You are joining a pump's threaded outlet to a push-on hose connector.

Pump side, measured back from the outlet's end face: 1-11.5 NPSM male thread (32.9 mm major) from 4 to 14.5 mm, and a rib at 22 mm, 42 mm across, that can serve as a stop. The outlet's bore is 23.6 mm. A 25 x 2 mm O-ring lies on its end face. Stay within 50 mm diameter.

Hose side: the connector's bore narrows from 30.85 to 30.3 mm and is 29.5 mm deep. Two hooks catch behind a 38 mm collar, 3 mm thick, at the root of whatever enters; they reach in to 35.2 mm diameter close behind it and open out to 43 mm at 10 mm from the collar's front. Use a 26 x 2.5 mm O-ring, 22 mm from that front.

Water at 0.3 bar pushes the joint apart with 22 N, and people tug at hoses. 5,000 a year, threads cut after moulding.

Collar and thread must not creep under a tugged hose, so I use glass-filled nylon, moulded between two cores that meet inside.

The pump end is a 42 mm sleeve that screws on until its rim meets the rib. Its inner seat is then 1.5 mm from the outlet's face, which squeezes the 2 mm O-ring by 25% however hard it is tightened. The first 8.5 mm are opened to clear the outlet's thread and guide the sleeve on. About 9.5 mm of thread engage, a little over four turns.

The hose end is a plug, 30 mm in diameter and 29 mm long. Its O-ring sits on a 26.2 mm root; in the connector's bore of about 30.45 mm there, it is squeezed 15%.

Behind the collar the body drops to 34.4 mm, so the hooks have 0.4 mm to spare at each side and bear on the collar alone. It widens again only where the hooks slope away.

The model, in FreeCAD:

```python
"""Adapter.

z runs from the sleeve's rim (0) towards the hose; screwed home, the outlet's end face is at 22, and the collar's front is at 35.
OUTLET_END and ADAPTER_AT are the distances of the outlet's end face and of the rim from the pump's axis.
"""

from math import radians, tan
import FreeCAD as App
import Part
from FreeCAD import Vector

CORE_DRAFT = 0.6
OUTLET_D = 32.9
OUTLET_CORE = 30.5
PLUG_D, PLUG_L, PLUG_BORE = 30, 29, 22
COLLAR_D, COLLAR_T, PLUG_RING, PLUG_ROOT, RING_Z = 38, 3, (26, 2.5), 26.2, 22
OUTLET_END = 62
ADAPTER_D, ADAPTER_AT, ADAPTER_PLUG = 42, 40, 35
ADAPTER_SEAT = OUTLET_END - ADAPTER_AT + 1.5
ADAPTER_THREAD = (8.5, 21.5)


def revolved(*profile):
    """Revolves a profile of (diameter, height) points about z."""
    points = [Vector(d / 2, 0, z) for d, z in profile]
    face = Part.Face(Part.makePolygon(points + points[:1]))
    return face.revolve(Vector(0, 0, 0), Vector(0, 0, 1), 360)


def peg(d, z0, z1, taper=CORE_DRAFT):
    """A boss or bore that narrows by its draft from z0 to z1."""
    length = abs(z1 - z0)
    return Part.makeCone(
        d / 2, d / 2 - length * tan(radians(taper)), length, Vector(0, 0, z0), Vector(0, 0, z1 - z0)
    )


def ring_groove(root, cord, z):
    """The groove for an O-ring on a spigot."""
    half, outside = 2 * cord / 3, root + 2 * cord + 1
    return revolved((root, z - half), (outside, z - half - 0.2), (outside, z + half + 0.2), (root, z + half))


def plug(neck):
    """The male half of a quick connector: neck, collar for the hooks, and nose with the O-ring's groove."""
    return (
        revolved((0, -neck), (PLUG_D, -neck), (PLUG_D, PLUG_L - 2), (PLUG_D - 2, PLUG_L), (0, PLUG_L))
        .fuse(revolved((PLUG_D, -COLLAR_T), (COLLAR_D, 0.15 - COLLAR_T), (COLLAR_D, -0.4), (PLUG_D, 0)))
        .cut(ring_groove(PLUG_ROOT, PLUG_RING[1], RING_Z))
    )


seat, (start, end) = ADAPTER_SEAT, ADAPTER_THREAD
adapter = revolved(
    (0, 0), (ADAPTER_D, 0), (ADAPTER_D, seat - 4), (39, seat - 2.5), (38.5, seat + 2),
    (34.4, seat + 4), (34.4, ADAPTER_PLUG - 1), (0, ADAPTER_PLUG - 1),
)
adapter = adapter.fuse(plug(5).translated(Vector(0, 0, ADAPTER_PLUG)))
adapter = adapter.cut(revolved(
    (0, 0), (OUTLET_D, 0), (OUTLET_D, end), (OUTLET_CORE, end), (OUTLET_CORE, seat),
    (24.8, seat), (24.5, ADAPTER_PLUG - 1), (0, ADAPTER_PLUG - 1),
))  # 1-11.5 NPSM
adapter = adapter.cut(peg(OUTLET_D + 2.2, 0, start))
adapter = adapter.cut(peg(PLUG_BORE + 0.4, ADAPTER_PLUG + PLUG_L, 0))

result = adapter.removeSplitter()
Part.show(result)
```
